A motor's optical encoder needs a floor that sets its sensor board at the right height and centres the rest. Heights run from the housing's seat; y is one direction across it.

- Housing: 49.4 mm round seat, central hole 16 mm, three M2.5 threads at 16.5 mm radius (90°, 210°, 330°).
- Code disc: near face at 4.2 mm. The board is 1.2 thick, its sensor 0.9 high, and the gap must be 0.6.
- Board: 13.6 wide, from y = -9.3 to -23.6, with 1.6 mm locating holes at (±5, -11.2). Nine pins at y = -22.4, spanning 10.2 mm, stand 0.6 below it.
- Dust ring on top: 41.6 mm outside, drafted to 41.4 mm at its foot, with 4.8 mm bosses at x = ±21.6. M2 screws pass through these into the housing. It must be centred and kept from turning.
- An 11 mm hub turns in the middle.
- 105 °C; electrically insulating; 20,000 a year.

The height chain decides the thickness: 4.2 - 0.6 - 0.9 - 1.2 = 1.5 mm. The plate needs small locating features on both sides and must insulate, so I mould it in PBT with 30% glass, which stays stiff at 105 °C.

Below, a 1 mm collar of 15.9 mm diameter centres it in the housing's hole. The plate itself is 48.6 mm across and floats in the seat, so only one fit locates it. The 13 mm hole clears the turning hub by 1 mm.

Above, two 1.5 mm pegs place the board. A low rim, 1 mm high, starts 0.2 mm outside the dust ring's foot and centres it within that. The rim is broken at the ring's two bosses, which clocks the ring, and again where the board passes out.

A notch 12 mm wide at the edge takes the pins' ends, so the board lies flat. Clearance holes of 2.9 and 2.4 mm pass the screws.

CAD program (FreeCAD, mm):

```python
"""Encoder base."""

from math import cos, radians, sin
import FreeCAD as App
import Part
from FreeCAD import Vector

REAR_HOLE = 16
BASE_D, BASE_T, BASE_HOLE, BASE_R, BASE_ANGLES, HOLDER_R = 48.6, 1.5, 13, 16.5, (90, 210, 330), 21.6
PEG_D = 1.5
PEG_AT = (5, -11.2)
DETECTOR_W = 13.6
DETECTOR_T = 1.2
RING_OD = 41.6
HOLDER_BOSS_D = 4.8
LINK_R = 22.4
THREADS = {2: (0.4, 1.6, 2.4), 2.5: (0.45, 2.05, 2.9), 3: (0.5, 2.5, 3.4)}


def polar(r, angle):
    return r * cos(radians(angle)), r * sin(radians(angle))


BASE_HOLES = [polar(BASE_R, a) for a in BASE_ANGLES]
HOLDER_HOLES = [(HOLDER_R, 0), (-HOLDER_R, 0)]
PEG_HOLES = [PEG_AT, (-PEG_AT[0], PEG_AT[1])]


def annulus(outside, inside, height, z=0):
    outer = Part.makeCylinder(outside / 2, height, Vector(0, 0, z))
    return outer.cut(Part.makeCylinder(inside / 2, height + 2, Vector(0, 0, z - 1)))


def discs(places, d, height, z):
    return [Part.makeCylinder(d / 2, height, Vector(x, y, z)) for x, y in places]


base = annulus(BASE_D, BASE_HOLE, BASE_T)
# A collar centres it in the housing; a broken rim centres and clocks the dust ring
collar = annulus(REAR_HOLE - 0.1, BASE_HOLE, 1, -1)
rim = annulus(RING_OD + 2.8, RING_OD + 0.2, 1, BASE_T)
boss_gap = HOLDER_BOSS_D + 0.4
detector_gap = DETECTOR_W + 0.4
rim = rim.cut([
    Part.makeBox(BASE_D, boss_gap, 3, Vector(-BASE_D / 2, -boss_gap / 2, BASE_T - 1)),
    Part.makeBox(detector_gap, BASE_D, 3, Vector(-detector_gap / 2, -BASE_D, BASE_T - 1)),
])
# Two pegs locate the detector board
pegs = discs(PEG_HOLES, PEG_D, DETECTOR_T, BASE_T)
base = base.multiFuse([collar, rim] + pegs).removeSplitter()

peg_top = BASE_T + DETECTOR_T
base = base.makeChamfer(0.2, [e for e in base.Edges if abs(e.CenterOfMass.z - peg_top) < 0.01])

holes = discs(BASE_HOLES, THREADS[2.5][2], 10, -5)
holes += discs(HOLDER_HOLES, THREADS[2][2], 10, -5)
notch_w = DETECTOR_W - 1.6
notch = Part.makeBox(notch_w, 4, 10, Vector(-notch_w / 2, -LINK_R + 1.2 - 4, -5))
base = base.cut(holes + [notch])

result = base
Part.show(result)
```
